A low gripper's air cylinder needs a lower closure that takes almost no height. All heights count from the gripper's mounting face, which lies flat on a robot adapter.

- The body has a 63 mm bore that ends in a shoulder at 9 mm.
- A DIN 472 circlip, 63 x 2, holds the part from below. The ring's upper face is at 4.5 mm, and it leaves about 50 mm free in the middle.
- The piston's lower stop, 26 mm across, lands on the part at 9 mm. A bolt head 10 mm across stands 3.5 mm below that stop.
- Nothing may touch the adapter at 0.
- Air at 6.9 bar acts on the upper face: 2,150 N over the 63 mm bore. It must not leak. When the jaws close, air above the piston instead presses its stop on the part with up to 1,810 N.
- 500 a year.

Only 4.5 mm lies between circlip and shoulder, yet the bolt head needs a pocket 4.2 mm deep. In a flat disc that would leave 0.2 mm of floor. So the disc is 4.4 mm thick, and a 30 mm boss in its middle goes down through the open circlip to 2 mm above the adapter. The pocket's floor becomes 2.8 mm.

If that floor carried the full centre moment of a plate held at its rim, it would see about 110 MPa under the air. The closing piston is worse, as its 1,810 N land on a 26 mm circle: about 160 MPa, still below the yield of 6061-T6, at least 240 MPa. The thicker ring round it takes much of this.

The rim is 62.9 mm across and carries a 60 x 1.5 O-ring, squeezed 20 % in a groove 1.2 mm below the bore. Every face is round about one axis, so the cap comes off the lathe complete.

The model, in OpenSCAD:

```openscad
// End cap C.

$fn = 180;

GLAND = [1.2, 2];  // O-ring cord 1.5, static: groove depth from the mating face, width
BREAK = 0.3;  // broken edges
SPIGOT_PLAY = 0.1;

floor_z = 9;
cap_d = 63;
cap_boss = [30, 2];  // diameter, height of its lower face
clip_z = 2.5;
clip_t = 2;  // DIN 472 63 x 2
cap_z = clip_z + clip_t + 0.1;
bolt_room = [14, 3.5 + 0.7];  // diameter, depth

// Half section (r, z) of the cap, without its groove
module cap_outside() {
    r = (cap_d - SPIGOT_PLAY) / 2;
    boss = cap_boss[0] / 2;
    z = cap_boss[1];
    room_r = bolt_room[0] / 2;
    room_z = floor_z - bolt_room[1];

    polygon([
        [0, z],
        [boss - BREAK, z],
        [boss, z + BREAK],
        [boss, cap_z],
        [r, cap_z],
        [r, floor_z - BREAK],
        [r - BREAK, floor_z],
        [room_r, floor_z],
        [room_r, room_z],
        [0, room_z]
    ]);
}

// Half section of the O-ring groove, open to the bore's radius
module cap_gland() {
    depth = GLAND[0];
    width = GLAND[1];

    translate([cap_d / 2 - depth, floor_z - 2 - width / 2])
        square([depth, width]);
}

rotate_extrude()
    difference() {
        cap_outside();
        cap_gland();
    }
```
